Design the part that joins the jetting head to its tilt pivot. Datum: pivot axis on the face that slides against a fixed quadrant plate; x points away from the wall, y up.

- Pivot: a bush of 25 mm outside diameter.
- Lock: an index plunger, M16 x 1.5, at (0, -90).
- Clamp: an M10 bolt 120 mm from the pivot, 65° below +x.
- Head: its belt case lies on the outer face from x = -109 to -65, with M8 threads at x = -73, y = -32, 3 and 38.
- Hose anchor: an M10 eye on the outer face at (100, -48).

The jets push 600 N along x, 45 mm outside the outer face. Allow 150 N m about the pivot for knocks. It swings 30° each way by hand, in water and grit. We need 40 a year.

All the interfaces lie on two parallel faces, so a flat plate does the job. I laser-cut it from 10 mm 304 stainless, which lives in the spray without paint that the sliding face would scrape off.

The recoil acts 50 mm from the plate's middle and bends it with 30 N m. Beside the belt case the plate is 101 mm high, so the stress is about 18 MPa. Ten millimetres also gives the plunger's M16 x 1.5 thread enough length. At 90 mm radius, 150 N m puts 1.7 kN on the index pin.

The outline follows the holes: a lobe for plunger and clamp, and a lug for the hose eye. The three M8 screws and the eye's M10 screw are countersunk from the sliding face, so nothing catches on the quadrant. The bush bore is reamed for its press fit, and the 10.1 mm clamp hole is reamed too.

The model, in FreeCAD:

```python
"""Cradle."""

import math
import FreeCAD as App
import Part
from FreeCAD import Vector

CLEAR = {3: 3.4, 4: 4.5, 5: 5.5, 6: 6.6, 8: 9, 10: 11, 12: 13.5}
SUNK = 2.24  # ISO 10642 head, in diameters
PIVOT_BACK = 65
QUADRANT_R = 138
INDEX_R = 90
SLOT_R = 120
CLAMP_ANGLE = -65
CLAMP_BOLT = 10
CRADLE_T = 10
BUSH_D = 25
CASE_W = 90
CASE_H = 44
CASE_FLOOR = 16
CASE_SIDE_SCREWS = (-32, 3, 38)
HOSE_EYE_AT = (100, -48)


def polar(r, angle):
    return r * math.cos(math.radians(angle)), r * math.sin(math.radians(angle))


PLUNGER = (0, -INDEX_R)
CLAMP_KNOB = polar(SLOT_R, CLAMP_ANGLE)
CASE_SIDE_SEATS = [(-PIVOT_BACK - CASE_FLOOR / 2, y) for y in CASE_SIDE_SCREWS]


def drill(at, d, depth):
    return Part.makeCylinder(d / 2, depth, Vector(at[0], at[1], 0))


def countersink(at, size, depth):
    """Clearance holes for ISO 10642 screws."""
    head = Part.makeCone(SUNK * size / 2, size / 2, (SUNK - 1) * size / 2, Vector(at[0], at[1], 0))
    return drill(at, CLEAR[size], depth).fuse(head)


def outline(points, radius):
    """A polygon with rounded corners; a third number is that corner's own radius."""
    corners = [Vector(p[0], p[1], 0) for p in points]
    arcs = []
    for i, p in enumerate(points):
        r = p[2] if len(p) > 2 else radius
        corner = corners[i]
        back = (corners[i - 1] - corner).normalize()
        ahead = (corners[(i + 1) % len(corners)] - corner).normalize()
        half = back.getAngle(ahead) / 2
        inward = (back + ahead).normalize()
        reach = r / math.tan(half)
        arcs.append((corner + back * reach, corner + inward * (r / math.sin(half) - r), corner + ahead * reach))
    edges = []
    for i, (start, middle, end) in enumerate(arcs):
        edges.append(Part.LineSegment(arcs[i - 1][2], start).toShape())
        edges.append(Part.Arc(start, middle, end).toShape())
    return Part.Face(Part.Wire(edges))


CLAMP_HOLE = CLAMP_BOLT + 0.1

nose, low, high = -PIVOT_BACK - CASE_H, -CASE_W / 2 - 2, CASE_SIDE_SCREWS[-1] + 16
lobe = [(*polar(QUADRANT_R + 6, CLAMP_ANGLE - 3), 16), (*polar(SLOT_R + 6, CLAMP_ANGLE + 11), 16)]
lug = [(HOSE_EYE_AT[0] + 24, HOSE_EYE_AT[1] + side, 20) for side in (-15, 15)]
side = [(nose, low), (-45, low, 20), (-20, -INDEX_R - 20, 16), *lobe, *lug, (36, 25, 30), (-50, high, 30), (nose, high)]

cradle = outline(side, 8).extrude(Vector(0, 0, CRADLE_T))
cradle = cradle.cut(drill((0, 0), BUSH_D, CRADLE_T))
cradle = cradle.cut(drill(PLUNGER, 16, CRADLE_T))
cradle = cradle.cut(drill(CLAMP_KNOB, CLAMP_HOLE, CRADLE_T))
for at in CASE_SIDE_SEATS:
    cradle = cradle.cut(countersink(at, 8, CRADLE_T))
cradle = cradle.cut(countersink(HOSE_EYE_AT, 10, CRADLE_T))

result = cradle
Part.show(result)
```
